Small bevel gears in a robot's wrist have to be set endwise until their teeth mesh properly, and the fitter needs something to set them with. It goes on a 15 mm shaft, in a nominal 2 mm gap between a gear's hub and the inner ring of a ball bearing.

That ring is 19.3 mm across at its face. Anything wider could rub on the bearing's seal or outer ring. An M5 screw clamps the stack with about 7 kN. The piece turns with the shaft, in grease.

The same piece also serves as a plain spacer elsewhere in the wrist's drive. Nine go into each robot, so we need 1,800 a year.

A plain ring does both jobs, as long as its faces are flat and parallel; a tilted face would tilt the gear. I turn it from C45, part it off and grind both faces.

The bore is 15.1 mm, so it slides onto the shaft by hand and comes off again for another pass. The outside is 19 mm, just inside the bearing ring's 19.3 mm, and clears the seal. That leaves 104 mm² of face. The two 5 mm keyways through the gear's hub take about 20 mm² from the contact, and on the other 84 mm² the screw's 7 kN presses with 83 MPa, which C45 bears without setting.

At 2.3 mm thick it is stiff enough to hold flat while the fitter laps it to the thickness that the mesh asks for. Where it is only a spacer, it goes in as ground.

Lapping only takes metal away, though, and the gap can come out wider than 2 mm: the bearing alone may be 0.12 mm narrower than its nominal width. A 2 mm ring would then leave the gear 0.12 mm too far out of mesh. So the rings that set a gear, five of a robot's nine, are 2.3 mm as ground, and are lapped down from there. Past the bearing's 0.12 mm, that leaves 0.18 mm for the errors of the other parts. The four spacers are the same ring, ground on to 2 mm. The model below is the 2.3 mm ring, before it is lapped.

The model, in CadQuery:

```python
"""Gear shim."""

import cadquery as cq

SHIMS = {15: (15.1, 19, 2), 30: (30.1, 35, 4), 50: (50.1, 54.5, 2)}
LAPPING = 0.3  # left on the rings that set a gear; the spacers are ground on to the nominal gap


def plain_ring(bore, d, thick):
    return cq.Workplane("XY").circle(d / 2).circle(bore / 2).extrude(thick)


bore, d, gap = SHIMS[15]
result = plain_ring(bore, d, gap + LAPPING)
```
